- Takes the blow when a lifting carriage reaches its top stop, and sets how deep a sleeve sits in its clamp.
- Datum: the aluminium sleeve's upper end face. The sleeve is 40 mm outside, with a 35.19 mm bore (JS7) that is free for 50 mm.
- The clamp round the sleeve has its top face at the same height; its bore opens to 41.1 mm there.
- A 25 mm column runs through and must not be touched.
- What strikes: a rubber ring round the column, 25 to 37 mm across.
- Height above the datum: 3 mm at most, to save travel.
- Blow: 13.6 kg at 0.5 m/s.
- 300 a year, indoors.

The blow is 0.5 x 13.6 x 0.5² = 1.7 J. It should reach the sleeve's end face and not a press fit, so the ring has a flange 1.5 mm thick that lies on that face and reaches out past the rubber.

The flange is 43 mm across, 1.5 mm beyond the sleeve all round. That rim lands on the clamp's top face, about 1 mm outside its chamfer, so the sleeve is pushed in until it stops and needs no measuring.

A spigot 4 mm long and 35.24 mm across holds the ring. It has 0.05 mm of press in the sleeve; with js7 on one side and JS7 on the other, 0.025 to 0.075 mm. The ring can still be drawn to change what lies behind it. The bore is 26 mm, 0.5 mm clear of the column.

Free-cutting steel is turned from bar and zinc-plated, with the fit masked.

The model, in FreeCAD:

```python
"""Upper stop ring."""

import FreeCAD as App
import Part
from FreeCAD import Vector

LEAD_IN = 0.5
BUSHING_PRESS = 0.01  # deeper in the sleeve is a ball bushing, whose seat is this much under it
COLUMN_D = 25
COLUMN_BUSHING = (COLUMN_D, 35, 40)
ENTRY_PLAY = 0.2
STOP_FLANGE = 1.5
STOP_SPIGOT = 4
STOP_PRESS = 0.05
SHAFT_ROOM = 1  # the ring's bore over the column, in diameter
SLEEVE_D = 40
SLEEVE_RIM = 1.5  # the upper stop ring stands out by this, and lands on the upper clamp


def rims(part, radius):
    """The circular edges of one radius, in order along Z."""
    circles = [e for e in part.Edges if isinstance(e.Curve, Part.Circle) and abs(e.Curve.Radius - radius) < 1e-4]
    return sorted(circles, key=lambda e: e.CenterOfMass.z)


def stop_ring_sizes(bushing, flange):
    """Bore, spigot and flange of the stop ring in front of a bushing."""
    return bushing[0] + SHAFT_ROOM, bushing[1] - BUSHING_PRESS + ENTRY_PLAY + STOP_PRESS, flange


UPPER_STOP = stop_ring_sizes(COLUMN_BUSHING, SLEEVE_D + 2 * SLEEVE_RIM)


def stop_ring(bore, spigot, flange):
    stop = Part.makeCylinder(flange / 2, STOP_FLANGE)
    stop = stop.fuse(Part.makeCylinder(spigot / 2, STOP_SPIGOT, Vector(0, 0, -STOP_SPIGOT)))
    stop = stop.cut(Part.makeCylinder(bore / 2, STOP_SPIGOT + STOP_FLANGE + 2, Vector(0, 0, -STOP_SPIGOT - 1)))
    stop = stop.removeSplitter()
    edges = rims(stop, spigot / 2)[:1] + rims(stop, bore / 2)[-1:] + rims(stop, flange / 2)[-1:]
    return stop.makeChamfer(LEAD_IN, edges)


result = stop_ring(*UPPER_STOP)
Part.show(result)
```
